A tree shear hangs from an excavator by a bracket. This part is the bracket's bolting face towards the coupler mount.

Datum: the centre of the bolt circle.

- Coupler mount: flat, with eight M12 bolts on a 200 mm circle, two of them on the horizontal centre line. Nuts and 24 mm washers go on the bracket's side.
- Bracket flange: its top face meets the part's front 249 mm below the datum, measured along the part. The part leans 12.5 degrees from the flange's normal, its top forwards.
- Two upright cheeks, 9.5 mm thick with 66 mm between them, stand against the front along its whole height, central to the datum.
- Load: up to 6.3 kN m about the flange's normal, when the rotator turns a felled tree.
- Outdoors, in mud and rain. The excavator has to lift every kilogram.
- 150 a year.

The torque pulls on the bolts at one side and presses at the other. The outermost bolt sees about 2 x 6.3 / (8 x 0.1) = 16 kN, and it sits 57 mm outside the cheek. Summed over one side, the plate bends along the cheek with about 1.5 kN m. A 19 mm plate of S355 takes that at roughly 105 MPa.

The outline follows the load. It is 236 mm wide round the bolts, narrows to 92 mm where only the cheeks need backing, and spreads to 140 mm at the flange for a longer weld. The square-cut foot touches the flange with its front edge. The lean leaves 4 mm open behind, which the weld fills.

Between the cheeks the bending runs on and falls to nothing only at the middle. Two windows 56 mm wide take out 1.9 kg there. Near their corners about 1.1 kN m is left for the 84 mm of steel above and below the upper one, roughly 215 MPa. That is twice the stress beside the cheeks, but under the 345 MPa at which S355 of this thickness yields. The bridge between them keeps the lowest bolt and its washer seated. Everything is a flat contour, so the laser cuts the part complete, bolt holes included.

The part in build123d (millimetres):

```python
"""Back plate.

The origin lies 203 mm below the centre of the bolt circle, on the face against the coupler mount.
y points up along the plate, z to its front.
"""

from math import cos, radians, sin
from build123d import *

def polar(radius, angle, centre=(0, 0)):
    return (centre[0] + radius * cos(radians(angle)), centre[1] + radius * sin(radians(angle)))


def mirrored(half):
    """The corners of a whole outline from those of its right half."""
    return [*half, *[(-x, *rest) for x, *rest in reversed(half) if x]]


T19 = 19.05
CLEAR_M12 = 13.5
PIVOT_Z = 386  # a height in the whole machine; it cancels out in this part
ADAPTER_TILT = 12.5
ADAPTER_Z = PIVOT_Z + 426
MOUNT_CENTRE, MOUNT_R = 203, 100
MOUNT_HOLES = [polar(MOUNT_R, a, (0, MOUNT_CENTRE)) for a in range(0, 360, 45)]
DRIVE_Z = PIVOT_Z + 296
PAD_TOP = 65
FLANGE_T = 16  # thickness of the bracket's flange
FLANGE_TOP = DRIVE_Z + PAD_TOP + FLANGE_T
BACK_HALF, BACK_SIDE, BACK_NECK, BACK_FOOT = 118, 49, 46, 70
BACK_WINDOW_W, BACK_WINDOW_R, BACK_WINDOWS = 56, 12, [(50, 72), (MOUNT_CENTRE, 160)]  # between the cheeks: height of the centre above the origin, and length


def outline(corners):
    """A flat shape through corners (x, y) or (x, y, radius)."""
    with BuildSketch() as shape:
        Polygon(*[corner[:2] for corner in corners], align=None)
        for x, y, *radius in corners:
            if radius:
                fillet(shape.vertices().sort_by_distance((x, y, 0))[0], radius[0])
    return shape.sketch


foot = (FLANGE_TOP - ADAPTER_Z + T19 * sin(radians(ADAPTER_TILT))) / cos(radians(ADAPTER_TILT))
half = [(BACK_FOOT, foot), (BACK_FOOT, foot + 8, 4), (BACK_NECK, foot + 36, 10), (BACK_NECK, MOUNT_CENTRE - BACK_HALF - 3, 10),
        (BACK_HALF, MOUNT_CENTRE - BACK_SIDE, 6), (BACK_HALF, MOUNT_CENTRE + BACK_SIDE, 6), (BACK_SIDE, MOUNT_CENTRE + BACK_HALF, 6)]
with BuildPart() as plate:
    with BuildSketch():
        add(outline(mirrored(half)))
        for at, length in BACK_WINDOWS:
            with Locations((0, at)):
                RectangleRounded(BACK_WINDOW_W, length, BACK_WINDOW_R, mode=Mode.SUBTRACT)
    extrude(amount=T19)
    with Locations(*MOUNT_HOLES):
        Hole(CLEAR_M12 / 2)

result = plate.part
```
